- Bends the last joint of a finger or thumb in a therapy glove, and straightens it again, by air alone.
- Lies between two stiff anchors whose faces are 20.2 mm apart. Each has a round socket on the same axis, 11.5 mm across and 4.5 mm deep, for a bonded joint.
- The axis runs 9.3 mm above the glove's cloth and 16 mm above the wearer's joint, which bends by up to 60°. Neighbouring fingers leave 20 mm of width.
- Air: +150 kPa in use, 160 at most, -70 kPa to straighten; it must bear 200 kPa.
- Thrust wanted on a straight finger: at least 18 N at +150 kPa, and a pull of 8 N at -70 kPa.
- At rest it should hold the finger straight.
- Used indoors at up to 35 °C, for 200,000 strokes.
- The workshop has no blow moulding. 24,000 a year.

Thrust sets the diameter. Crests of 16.5 mm and roots of 11.4 mm give a mean area of 142 mm²: 21 N at 150 kPa and 9.9 N at -70. The crests clear the cloth by about 1 mm.

A bend of 60° draws the axis out by 16 × 1.05 = 17 mm. Eleven folds at a pitch of 1.8 mm fill the gap and take 1.5 mm each. They are moulded at that length, so at rest the finger lies straight. Gaps of 0.6 mm between them leave suction room to pull.

TPU of 85 Shore A with a wall of 0.5 mm sees about 0.2 × 8.25 / 0.5 = 3.3 MPa at 200 kPa. Warm samples still need a burst test.

Without blow moulding, it is injected over a ribbed core and stripped off with air. The roots then stretch by half, so the folds can't be much deeper. The core's ribs are only 0.2 mm thick, and a trial tool must prove them. A plain neck of 4.5 mm at each end fills its socket.

The part in FreeCAD (millimetres):

```python
"""Tip bellows."""

import FreeCAD as App
import Part
from FreeCAD import Vector
from math import asin, atan2, cos, sin

CREST_R, ROOT_R, PITCH, WALL = 8.25, 5.7, 1.8, 0.5
CREST_ROUND, ROOT_ROUND = 0.6, 0.28  # outside radii
TIP_FOLDS = 11
FOLD_END, NECK_L = 0.2, 4.5  # each neck stands so far clear of its anchor, and reaches so far into it


def steps(a, b, count):
    return [a + (b - a) * k / count for k in range(count + 1)]


FAR = 200  # beyond any piece


def fold_line(pitch, depth):
    """Half a fold from root to crest, so deep under its outside: three (x, radius) points on the root's arc, and three on the crest's."""
    root, crest = Vector(0, ROOT_R + ROOT_ROUND, 0), Vector(pitch / 2, CREST_R - CREST_ROUND, 0)
    low, high = ROOT_ROUND + depth, CREST_ROUND - depth
    flank = atan2((crest - root).y, (crest - root).x) + asin((low + high) / (crest - root).Length)
    outward = lambda angle: Vector(-sin(angle), cos(angle), 0)
    return [root - outward(a) * low for a in steps(0, flank, 2)], [crest + outward(a) * high for a in steps(flank, 0, 2)]


def fold_runs(count, pitch, depth, necks):
    """The (x, radius) points of a bellows' skin, from the start of its first fold: two for each straight run, five or three for each arc."""
    root, crest = fold_line(pitch, depth)
    back = lambda points: [Vector(pitch - p.x, p.y, 0) for p in points[::-1]]
    moved = lambda points, k: [p + Vector(k * pitch, 0, 0) for p in points]
    first, last = ([Vector(-FOLD_END - neck, ROOT_R - depth, 0), root[0]] for neck in necks)
    runs = [first, root]
    for k in range(count):
        trough = moved(back(root), k) + (moved(root[1:], k + 1) if k < count - 1 else [])
        runs += [moved([root[-1], crest[0]], k), moved(crest + back(crest)[1:], k), moved(back([root[-1], crest[0]]), k), trough]
    return [*runs, moved(back(last), count - 1)]


def straight_bellows(count, depth=0, necks=(NECK_L, NECK_L)):
    """What lies within the skin at that depth; x starts at the rear anchor's face."""
    runs = fold_runs(count, PITCH, depth, necks)
    first, last = runs[0][0], runs[-1][-1]
    edges = []
    for run in runs:
        curve = Part.LineSegment(*run) if len(run) == 2 else Part.Arc(run[0], run[len(run) // 2], run[-1])
        edges.append(curve.toShape())
    edges += Part.makePolygon([last, Vector(last.x, 0, 0), Vector(first.x, 0, 0), first]).Edges
    profile = Part.Face(Part.Wire(edges))
    body = profile.revolve(Vector(0, 0, 0), Vector(1, 0, 0), 360)
    return body.translated(Vector(FOLD_END, 0, 0))


count = TIP_FOLDS

result = straight_bellows(count).cut(straight_bellows(count, WALL, (FAR, FAR)))
Part.show(result)
```
